A safety scanner hangs at the front of a driverless truck, where pallet corners and boots can hit it. It needs a shield round its front and sides.

Measure from the scanner's upright axis, front = -y, and down from the underside of the steel roof plate that the scanner hangs from.

- Scanner body: x = ±52, y = -54 to 52, corner radius 24.
- Its window lies 114 to 154 mm down. The lowest 35 mm must see out freely to the front and sides.
- The shield joins the roof plate above. Behind, it joins two steel mounting ears whose front faces lie at y = 59, between 78 and 114 mm each side of the axis.
- Blow: 500 N on the nose.
- Dust and splashes from the floor.
- 150 trucks a year, one each.

One strip, bent round the scanner, covers front and sides without a joint. It is S235, 4 mm thick, laser cut, rolled, and welded to roof and ears before powder coating.

The scanner's rounded front corners reach 65 mm from its axis. An inside radius of 66 mm clears them by 1 mm and keeps the nose small. From the nose the legs run straight and tangent, flaring about 13° each side, so that they meet the ears 86 mm from the axis. Their outer edges stop 1 mm short of the ears' faces, which leaves a groove for the weld.

The strip is 116 mm high. It covers the body and only the top 2 mm of the window, so the lower 38 mm looks out underneath.

For the blow I treat the nose as a full ring: 0.318 × 500 N × 68 mm = 10.8 N m. On a strip 116 × 4 mm that is 35 MPa, far below yield.

CAD program (build123d, mm):

```python
"""Scanner guard.

The origin lies on the scanner's axis, level with the strip's lower edge; z points up, and the roof plate's underside is at z = 116.
"""

import math
from build123d import *

FRONT = -245
WALL = 6
GUARD_Y, GUARD_R, GUARD_HALF, GUARD_Z = -310, 70, 86, (135, 251)


def polar(r, angle, about=(0, 0)):
    return about[0] + r * math.cos(math.radians(angle)), about[1] + r * math.sin(math.radians(angle))


def bearing_of(a, b):
    return math.degrees(math.atan2(b[1] - a[1], b[0] - a[0]))


def guard_plan(inset, plane):
    """The nose of the scanner guard about the scanner's axis; its legs are tangent to the nose and end on its ears."""
    end = (GUARD_HALF, FRONT - WALL - GUARD_Y)
    touch = bearing_of((0, 0), end) - math.degrees(math.acos(GUARD_R / math.hypot(*end)))
    a, b = polar(GUARD_R - inset, touch), polar(-inset, touch, end)
    with BuildSketch(plane) as sketch:
        with BuildLine():
            ThreePointArc((-a[0], a[1]), (0, inset - GUARD_R), a)
            Polyline(a, b, (b[0], b[1] + inset), (-b[0], b[1] + inset), (-b[0], b[1]), (-a[0], a[1])) if inset else Polyline(a, b, (-b[0], b[1]), (-a[0], a[1]))
        make_face()
    return sketch.sketch, touch


plan, touch = guard_plan(0, Plane.XY)
leg = math.sqrt(GUARD_HALF ** 2 + (FRONT - WALL - GUARD_Y) ** 2 - GUARD_R ** 2)
outer, inner = polar(GUARD_R, touch), polar(GUARD_R - 4, touch)
with BuildPart() as piece:
    with BuildSketch():
        with BuildLine():
            for x, y, r in ((*outer, GUARD_R), (*inner, GUARD_R - 4)):
                ThreePointArc((-x, y), (0, -r), (x, y))
            ends = [outer, polar(leg - 1, touch + 90, outer), polar(leg - 1, touch + 90, inner), inner]
            Polyline(*ends)
            Polyline(*[(-x, y) for x, y in ends])
        make_face()
    extrude(amount=GUARD_Z[1] - GUARD_Z[0])

result = piece.part
```
